Pump water upward: at least 16 m³/h through a round duct of 64 mm bore, in a pool cleaner. The motor stands below and turns clockwise seen from above, at 2,800 rpm with 0.25 N m.

Its shaft is 8 mm across, with a flat that leaves 7 mm, 15 mm long. The end is tapped M4, 10 mm deep. Taking the shaft's end as zero, screw heads in the duct reach up to 19.6 mm below it, and the outlet's guard rings begin 19 mm above it.

The propeller must sit without rattle, come off for service with a screwdriver, and live in chlorinated water with fine sand. We build 20,000 cleaners a year, each with one pump.

Pitch follows from flow. At 60 mm and 2,800 rpm the blades advance 2.8 m/s. Over the ring between a 14 mm hub and a 62 mm tip circle that is 29 m³/h without slip, so nearly half may be lost before the flow falls under 16. The tips clear the duct by 1 mm.

Three right-handed blades each span 96°. Together they cover 288°, so none overlaps the next and a two-part mould can open along the axis, with its parting climbing along the blades. Glass-filled PP keeps the blades, 2.2 mm thick measured along the axis, from bending.

The hub's bore has a flat to carry the torque. It tapers from about 8.2 mm at the mouth to 7.88 mm at the shaft's end, so an M4 screw through the 4 mm top draws it tight and takes out the rattle. The whole piece runs from 15 mm below the shaft's end to 4 mm above.

The model, in CadQuery:

```python
"""Propeller. z points up along the shaft, whose end lies at z = 227."""

import math
import cadquery as cq

DRAFT = 0.7
CLEAR = {4: 4.5}
PUMP_Z = 183
SHAFT_D = 8
SHAFT_FLAT = 7
PUMP_SHAFT = 44
BLADES, BLADE_PITCH, BLADE_SPAN, PROPELLER_R, PROPELLER_Z = 3, 60, 96, 31, (212, 231)


def tan(degrees):
    return math.tan(math.radians(degrees))


def polar(r, degrees):
    return r * math.cos(math.radians(degrees)), r * math.sin(math.radians(degrees))


def pin(d, start, end, draft=0):
    """A boss or a hole, d across at its start; with draft it shrinks toward the end."""
    length = abs(end - start)
    place = cq.Vector(0, 0, start), cq.Vector(0, 0, math.copysign(1, end - start))
    if draft:
        return cq.Workplane(obj=cq.Solid.makeCone(d / 2, d / 2 - length * tan(draft), length, *place))
    return cq.Workplane(obj=cq.Solid.makeCylinder(d / 2, length, *place))


def around(body, count):
    return [body.val().rotate(cq.Vector(0, 0, 0), cq.Vector(0, 0, 1), 360 * k / count) for k in range(count)]


def shaft_seat(floor, mouth, play, draft=0.55):
    """The bore for a flatted shaft: it has its size at the floor, then draft and a lead-in."""
    flat = SHAFT_FLAT - (SHAFT_D - play) / 2  # the flat faces +x
    shaft_flat = (
        cq.Workplane("XZ")
        .polyline([(flat, floor), (SHAFT_D, floor), (SHAFT_D, mouth), (flat + (floor - mouth) * tan(draft), mouth)])
        .close()
        .extrude(SHAFT_D, both=True)
    )
    seat = pin(SHAFT_D + play, floor, mouth, -draft).cut(shaft_flat)
    return pin(SHAFT_D + 1.2, mouth, mouth + 1.7, 45).union(seat)


def blade_ramp(r0, r1, low, high, start, end):
    """A right-handed screw surface between two angles, thickened from low to high."""
    sections = []
    for k in range(9):
        angle = start + (end - start) * k / 8
        rise = PROPELLER_Z[0] + 1.5 + BLADE_PITCH * angle / 360
        corners = [(r0, low), (r1, low), (r1, high), (r0, high)]
        points = [cq.Vector(*polar(r, angle), rise + dz) for r, dz in corners]
        sections.append(cq.Wire.makePolygon(points, close=True))
    return cq.Workplane(obj=cq.Solid.makeLoft(sections))


def under_blades(r):
    """All that lies under the blades' middle surface, which is carried on to the next blade."""
    ramp = blade_ramp(5.5, r, -50, 0, -8, 360 / BLADES - 7.5)
    return around(ramp.intersect(pin(3 * r, 0, PROPELLER_Z[1] - 0.5)), BLADES)


z0, z1 = PROPELLER_Z
end = PUMP_Z + PUMP_SHAFT

propeller = pin(14, z0, z1, DRAFT)
for ramp in under_blades(9):  # under the blades the hub is drafted the other way
    propeller = propeller.union(pin(14.2, z0, z1, -DRAFT).intersect(cq.Workplane(obj=ramp)))

blades = around(blade_ramp(6, PROPELLER_R, -1.1, 1.1, 0, BLADE_SPAN), BLADES)
propeller = propeller.union(cq.Workplane().newObject(blades))

# its screw draws the tapered seat tight
propeller = propeller.cut(shaft_seat(end, z0, -0.12)).cut(pin(CLEAR[4], end, z1))

result = propeller
```
